This part closes the free end of a heavy compression spring on a snow blade and lets a fitter load the spring with a spanner only.

- Spring: 9 mm wire, 60 mm outside and 42 mm inside, 193 mm long when free and 142 mm when fitted.
- An M10 x 80 bolt on the spring's axis passes through this part into a fixed coupling nut, 17 mm across flats.
- The nut's end face lies 8 mm inside the fitted spring's end. This part must stop against it.
- The bolt must catch at least 10 mm of thread while the spring is still free.
- The spring's end must stay centred.
- Force: 2,700 N fitted, 3,460 N at most.
- Road salt and slush. Make 300 a year.

It is a stepped disc, so it is turned from S235 bar and zinc plated. The flange presses on the spring, and a pilot 41 in diameter and 8 long centres it with 1 mm of play. The pilot's end lands on the nut, which fixes the spring at 142.

Total thickness matters, because it uses up bolt. With a 5 mm flange the cap is 13 thick, so 67 of the bolt stands out. The free spring holds the pilot 51 from the nut, so 16 of thread is caught before the spring is compressed.

The flange is 55 across, 2 beyond the wire's centre line on each side. The spring pushes about 5 outside the pilot: 3,460 x 5 over a 129 mm circumference, in 5 mm of steel, is 32 MPa. The bore is 11 for the M10 bolt, and the pilot has a 1 mm chamfer to enter the coil.

The part in CadQuery (millimetres):

```python
"""Spring cap. Its bolt catches while the spring is still free, and draws it home against the coupling nut.
z = 0 is the flange's outer face, under the bolt's head; the spring's end lies at z = 5, and the pilot runs on from there into the spring."""

import cadquery as cq

CLEAR = {3: 3.2, 4: 4.5, 5: 5.5, 8: 9, 10: 11}  # clearance holes by thread
LEAD_IN = 1
SPRING_WIRE = 9
SPRING_D = 60
SPRING_CAP_T = 5
SPRING_PILOT_L = 8
SPRING_CAP_D = 55
SPRING_PILOT_D = SPRING_D - 2 * SPRING_WIRE - 1

pilot = (
    cq.Workplane("XY", origin=(0, 0, SPRING_CAP_T))
    .circle(SPRING_PILOT_D / 2)
    .extrude(SPRING_PILOT_L)
    .faces(">Z")
    .edges()
    .chamfer(LEAD_IN)
)

cap = (
    cq.Workplane("XY")
    .circle(SPRING_CAP_D / 2)
    .extrude(SPRING_CAP_T)
    .union(pilot)
    .cut(cq.Workplane("XY").circle(CLEAR[10] / 2).extrude(SPRING_CAP_T + SPRING_PILOT_L))
)

result = cap
```
